A robot's lower tray hangs from the frame of the upper one. This part is the hanger on the left. Datum: robot centreline, x outward; y forward from the column; heights from the underside of the lower tray's frame.

- M4 screws through the lower tray and its frame come down at x 190, y 230 and 378. They are driven from above, with this part in place, before the lower tray is hung on the upper frame, whose ledge then covers them.
- The lower tray's rim reaches x 238, 16 to 19 mm up.
- The upper frame has a flat ledge 207 mm up, from x 168 to 194. Screws through the upper tray enter it at x 182, y 218 and 452. The upper tray lies on top of this part.
- Guests take dishes from the front and touch the edges.

It carries 30 N, centred at y 349. Cleaned daily. 300 a year.

The load is light; reach, edges and access for a screwdriver shape the part. It is one piece of 2 mm brushed aluminium 5052-H32, laser-cut, rounded at its edges, folded and anodised for cleaning.

The web stands at x 245 at the foot, to pass the tray's rim by about 2 mm, and leans in by 8.5 degrees toward the ledge. The foot folds in under the lower frame. Its 55 mm reach from web to screws bends it with 1.65 N m over 189 mm, 13 MPa on average. The load is centred 52 mm ahead of the foot's middle, so the front end sees up to 2.6 times that, about 35 MPa; the sheet yields at about 190.

The top folds in over the ledge. A tongue, 26 mm wide, runs forward along the ledge to the front screw, so the web itself can stop at y 396 and leave the front open. Two 9 mm holes in the top, right over the lower screws, let the driver through.

The front edge is folded in by 10 mm, which stiffens it and gives guests' hands a rounded edge. That alone is not enough: the fold leaves out the lowest 26 mm and the top 10 mm of the web, and there, on the fold's own lip, on the foot and on the tongue, plain laser-cut edges and corners would be sharp. So the free corners have a radius of 3 mm, and all cut edges are rounded by 0.5 mm on both faces while the sheet is still flat; the model gives this rounding as a note.

The model, in OpenSCAD:

```openscad
/*
Left side plate. Hangs the lower tray from the upper frame.

Forward is -y; z counts from the underside of the foot, 2 mm below that of the lower tray's frame.
All cut edges are rounded by 0.5 on both faces before folding; the solid leaves that out.
*/

$fn = 96;
eps = 0.001;

CLEAR_4 = 4.5;  // clearance hole
UPPER_Z = 959;  // undersides of the trays, above the floor
LOWER_Z = 752;
UPPER_SCREWS = [[182, -218], [182, -452]];
LOWER_SCREWS = [[190, -230], [190, -378]];
FRAME_T = 2;
SIDE_T = 2;
FRAME_HALF = 194;
SIDE_X = 245;
SIDE_LEAN = 8.5;
SIDE_Y = [-392, -203];
SIDE_TONGUE_Y = -466;
SIDE_IN = 174;
SIDE_EDGE = 10;
DRIVER_HOLE = 9;  // in the side plates' top flanges, over the lower tray's screws
CORNER_R = 3;  // of all free corners, for guests' and cleaners' hands

SIDE_Z = LOWER_Z - FRAME_T - SIDE_T;
SIDE_H = UPPER_Z - SIDE_Z;
SIDE_TOP_X = SIDE_X - SIDE_H * tan(SIDE_LEAN);
TONGUE_X = FRAME_HALF + 6;
LIP_Y = SIDE_Y[0] - 2 * SIDE_T;
LIP_H = SIDE_H - 34;

// The section of a sheet folded around the inside of a polygon
module bent(points, thickness) {
    difference() {
        offset(r = 2 * thickness) offset(delta = -2 * thickness) polygon(points);
        offset(r = thickness) offset(delta = -2 * thickness) polygon(points);
    }
}

// Cutter that rounds a corner at the origin; at angle 0 the sheet lies towards +x and +y
module corner(angle) {
    rotate(angle)
        linear_extrude(4 * SIDE_T, center = true)
            difference() {
                translate([-eps, -eps]) square(CORNER_R + eps);
                translate([CORNER_R, CORNER_R]) circle(CORNER_R);
            }
}

module holes(places, z, d) {
    for (p = places)
        translate([p[0], p[1], z])
            cylinder(d = d, h = 4 * SIDE_T, center = true);
}

// Foot, web and top flange with its tongue
module sheet() {
    difference() {
        translate([0, SIDE_Y[1], 0])
            rotate([90, 0, 0])
                linear_extrude(SIDE_Y[1] - SIDE_TONGUE_Y)
                    intersection() {
                        bent([[SIDE_IN - 10, 0], [SIDE_X, 0],
                              [SIDE_TOP_X, SIDE_H], [SIDE_IN - 10, SIDE_H]], SIDE_T);
                        translate([SIDE_IN, -1])
                            square([SIDE_X - SIDE_IN + 1, SIDE_H + 2]);
                    }

        // In front of the web only the tongue remains
        translate([SIDE_IN - 1, SIDE_TONGUE_Y - 1, -1])
            cube([SIDE_X - SIDE_IN + 2, SIDE_Y[0] - SIDE_TONGUE_Y + 1, SIDE_H - 9]);
        translate([TONGUE_X, SIDE_TONGUE_Y - 1, -1])
            cube([SIDE_X - TONGUE_X + 1, SIDE_Y[0] - SIDE_TONGUE_Y + 1, SIDE_H + 2]);

        // The free corners of foot, top and tongue, but not the tongue's root
        translate([SIDE_IN, SIDE_Y[0], 0]) corner(0);
        translate([SIDE_IN, SIDE_Y[1], 0]) corner(270);
        translate([SIDE_IN, SIDE_Y[1], SIDE_H]) corner(270);
        translate([SIDE_IN, SIDE_TONGUE_Y, SIDE_H]) corner(0);
        translate([TONGUE_X, SIDE_TONGUE_Y, SIDE_H]) corner(90);
    }
}

// The front fold: x along the plate, y inward, z up the slope
module lip() {
    difference() {
        linear_extrude(LIP_H)
            intersection() {
                bent([[LIP_Y, 0], [LIP_Y + 20, 0],
                      [LIP_Y + 20, 20], [LIP_Y, 20]], SIDE_T);
                translate([LIP_Y - 1, -1])
                    square([SIDE_Y[0] + 5 - LIP_Y + 1, SIDE_EDGE + 1]);
            }
        translate([LIP_Y + SIDE_T / 2, SIDE_EDGE, 0])
            rotate([90, 0, 90]) corner(90);
        translate([LIP_Y + SIDE_T / 2, SIDE_EDGE, LIP_H])
            rotate([90, 0, 90]) corner(180);
    }
}

difference() {
    union() {
        sheet();
        // Set inward by eps, to keep its faces off those of the web
        translate([SIDE_X, 0, 0])
            rotate([0, -SIDE_LEAN, 0])
                rotate([0, 0, 90])
                    translate([0, eps, 26])
                        lip();
    }
    holes(LOWER_SCREWS, 0, CLEAR_4);
    holes(UPPER_SCREWS, SIDE_H, CLEAR_4);
    holes(LOWER_SCREWS, SIDE_H, DRIVER_HOLE);
}
```
